Each lift chain of a truck's mast turns over a sheave between two upright cheeks. This is the cheek nearer the mast's middle, which also has a hose sheave on its free side. Datum: the chain sheave's axis; u ahead, v up, in mm.

- Stand on a yoke at v = -129. The other cheek is 36 away.
- Hold one end of a 35 mm pin. The sheave loads it with 19.4 kN downward, shared by both cheeks.
- Carry the hose sheave's boss, with a 40 mm collar and an M8 screw, at u = -43, v = -22.
- Hold two M8 chain keepers at u = ±22, v = 71. The front screw continues through this cheek to a hose keeper; the rear one ends here.
- The chain sheave's rim has radius 64. The hose sheave's rim has radius 104, and runs 6 off this cheek's free side.
- 600 a year, for both sides of the mast.

Three jobs share this plate: pin support, hose sheave and keepers. All lie in one plane, so 12 mm S355, laser-cut and welded to the yoke, does them without added brackets.

Half the sheave load, 9.7 kN, goes down a leg 60 mm wide: 9,700 / 720 = 13 MPa. The pin presses on its reamed hole with 23 MPa. The outline widens to 66 mm at the top, round the keepers.

The hose boss lies outside the leg, so a 46 mm round pad grows out of the rear edge there and backs the collar with 3 mm to spare. Its hole is tapped M8.

The keeper holes differ on purpose. The front one is a 9 mm clearance hole because its screw goes on to the hose keeper. The rear one is tapped, so no nut stands in the hose sheave's way.

The part in build123d (millimetres):

```python
"""Inner sheave cheek."""

from build123d import *

DOWN = (0, 0, -1)
CLEAR = {3: 3.4, 4: 4.5, 5: 5.5, 6: 6.6, 8: 9, 10: 11, 12: 13.5, 16: 17.5}
LEAD_IN = 1


def grid(us, vs):
    return [(u, v) for u in us for v in vs]


def both(offset, centre=0):
    return (centre - offset, centre + offset)


BEARING_BORE = 35
YOKE_Z = 2365
BEAM_T = 60
SHEAVE_X = 410
SHEAVE_Z = 2554
SHEAVE_R = 55
SHEAVE_CHEEK_T = 12
KEEPERS = grid(both(22), (71,))
YOKE_TOP = YOKE_Z + BEAM_T
CLAMP_X = SHEAVE_X + SHEAVE_R
TOP_LINE_R = 98
TOP_LINE_X = CLAMP_X - TOP_LINE_R
TOP_LINE_Z = 2532
HOSE_SHEAVE_AT = 6


def frame(origin, z_dir, x_dir=None):
    return Location(Plane(origin, x_dir=x_dir or ((0, 1, 0) if abs(z_dir[0]) > 0.5 else (1, 0, 0)), z_dir=z_dir))


def disc(u, v, d, mode=Mode.ADD):
    with Locations((u, v)):
        Circle(d / 2, mode=mode)


def shape(*corners, mode=Mode.ADD):
    Polygon(*corners, align=None, mode=mode)


def seat(d, start, way, length, chamfers=1):
    """A fitted hole, with a lead-in at its mouth or at both ends."""
    r, far = d / 2, LEAD_IN * (chamfers - 1)
    end = [(r, length - far), (r + far, length)] if far else [(r, length)]
    revolve(frame(start, way) * half_section((0, 0), (r + LEAD_IN, 0), (r, LEAD_IN), *end, (0, length)), Axis(start, way), mode=Mode.SUBTRACT)


def seats(d, spots, t, chamfers=1):
    for u, v in spots:
        seat(d, (u, v, t), DOWN, t, chamfers)


def holes(d, spots):
    with Locations(*spots):
        Hole(d / 2)


def half_section(*corners):
    """Radius and height of each corner, for a revolve about z."""
    with BuildSketch(Plane.XZ) as section:
        shape(*corners)
    return section.sketch


BOSS_COLLAR = (40, HOSE_SHEAVE_AT - 0.5)
inner = True

(u, v), foot, boss_at = KEEPERS[1], YOKE_TOP - SHEAVE_Z, (TOP_LINE_X - SHEAVE_X, TOP_LINE_Z - SHEAVE_Z)
with BuildPart() as part:
    with BuildSketch() as outline:
        shape((30, foot), (30, 0), (u + 11, v - 20), (u + 11, v + 11), (-u - 11, v + 11), (-u - 11, v - 20), (-30, 0), (-30, foot))
        fillet(outline.vertices().group_by(Axis.Y)[-1], 11)
        if inner:
            disc(*boss_at, BOSS_COLLAR[0] + 6)
    extrude(amount=SHEAVE_CHEEK_T)
    seats(BEARING_BORE, [(0, 0)], SHEAVE_CHEEK_T)
    holes(CLEAR[8], KEEPERS[inner:])
    if inner:
        holes(8, [KEEPERS[0], boss_at])

result = part.part
```
